- First gear of a small blind drive: turns a wheel once for every 25 turns of the motor. The load must not turn the motor back when power is off.
- All lengths run from the motor's face, in mm.
- Motor shaft: Ø2, knurled to Ø2.05 from 9 to 17.
- Wheel: acetal, 25 teeth, module 0.6, 20° pressure angle; the teeth are right-handed and lean 5.7°. Its axis crosses at 13.2, with 10.6 between centres, of which 0.1 is play.
- Ball bearing 692 at 20.2 to 23.2, which takes the thrust either way; a clip on the shaft stands behind its inner ring. Its inner ring is 3.2 across outside; its shields stand 0.2 behind the faces, inside an outer ring of 4.9 bore.
- Room: 7.8 across from 2.2 to 18.8, then 4.9 across up to the bearing.
- 6,500 rpm when lifting; 8.7 mN m and 14 N of thrust at a stall. Greased.
- 50,000 a year.

Twenty-five to one on 25 teeth means a single start, with a lead of π × 0.6 = 1.88 mm. On a 6 mm pitch diameter the lead angle is 5.7°. Greased brass on acetal has a friction angle near 6.1° at a coefficient of 0.1, so the wheel can't drive the worm. The margin is thin and is to be tested; the price is an efficiency of about 48%.

Brass runs well against acetal and cuts cleanly. Thread, bore and nose are turned in one chucking, which keeps them true to each other at 6,500 rpm.

The thread is 10 mm long, from 8 to 18 mm, and so spans the wheel's axis at 13.2 with over 4 mm each way. Its root is 4.5 mm across, which leaves 1.25 mm of wall round the 2 mm bore for the press on the knurl.

A nose of 3.6 mm reaches on to the bearing. It covers the inner ring but stays inside the outer one, so thrust toward the bearing passes through the balls. Thrust toward the motor goes through the knurl, the shaft and the clip to the same ring.

The model, in build123d:

```python
"""Worm. Single start, right-handed; greased, its lead angle of 5.7 degrees holds the blind without power. Its nose bears on the inner ring of its bearing.
Z runs toward the bearing from the thread's start, which lies 8 mm from the motor's face."""

import math
from build123d import *

WORM_WHEEL = (25, 0.6, 0, 20)
PRESSURE_ANGLE, BACKLASH = WORM_WHEEL[3], 0.08
WORM_PITCH_D, WORM_L, WORM_BORE, WORM_CHAMFER, WORM_LEAD = 6, 10, 2, 0.5, math.pi * WORM_WHEEL[1]
WORM_D, WORM_ROOT_D = WORM_PITCH_D + 2 * WORM_WHEEL[1], WORM_PITCH_D - 2.5 * WORM_WHEEL[1]
WORM_GROOVE = WORM_LEAD / 2 - (WORM_PITCH_D - WORM_ROOT_D) * math.tan(math.radians(PRESSURE_ANGLE)) + BACKLASH / 2  # at the root
NOSE_D, NOSE_L, NOSE_CHAMFER = 3.6, 2.2, 0.2
UP = (Align.CENTER, Align.CENTER, Align.MIN)


def tan(degrees):
    return math.tan(math.radians(degrees))


def bores(places, mouth, end, d, lead=0.3):
    """Cylinders from depth mouth to depth end, for the nose and the bore; lead, if any, widens the mouth."""
    with BuildPart() as part:
        with Locations(*[Location((x, y, mouth), (0 if end > mouth else 180, 0, 0)) for x, y in places]):
            Cylinder(d / 2, abs(end - mouth), align=UP)
            if lead:
                Cone(d / 2 + lead, d / 2, lead, align=UP)
    return part.part


r0, r1 = WORM_ROOT_D / 2, WORM_D / 2 + 0.1
w0, w1 = WORM_GROOVE / 2, WORM_GROOVE / 2 + (r1 - r0) * tan(PRESSURE_ANGLE)
with BuildPart() as groove:
    with BuildLine() as path:
        Helix(WORM_LEAD, WORM_LEAD, r0)
    with BuildSketch(Plane.XZ):
        Polygon((r0, -w0), (r1, -w1), (r1, w1), (r0, w0), align=None)
    sweep(path=path.line, is_frenet=True)
with BuildPart() as worm:
    Cylinder(WORM_D / 2, WORM_L, align=UP, rotation=(0, 0, 100))
    chamfer(worm.edges().filter_by(GeomType.CIRCLE), WORM_CHAMFER)
    for k in range(-1, math.ceil(WORM_L / WORM_LEAD) + 1):
        with Locations((0, 0, k * WORM_LEAD)):
            add(groove.part, mode=Mode.SUBTRACT)
    add(bores([(0, 0)], WORM_L, WORM_L + NOSE_L, NOSE_D, 0))
    chamfer(worm.edges().sort_by(Axis.Z)[-1], NOSE_CHAMFER)
    add(bores([(0, 0)], 0, WORM_L + NOSE_L, WORM_BORE), mode=Mode.SUBTRACT)

result = worm.part
```
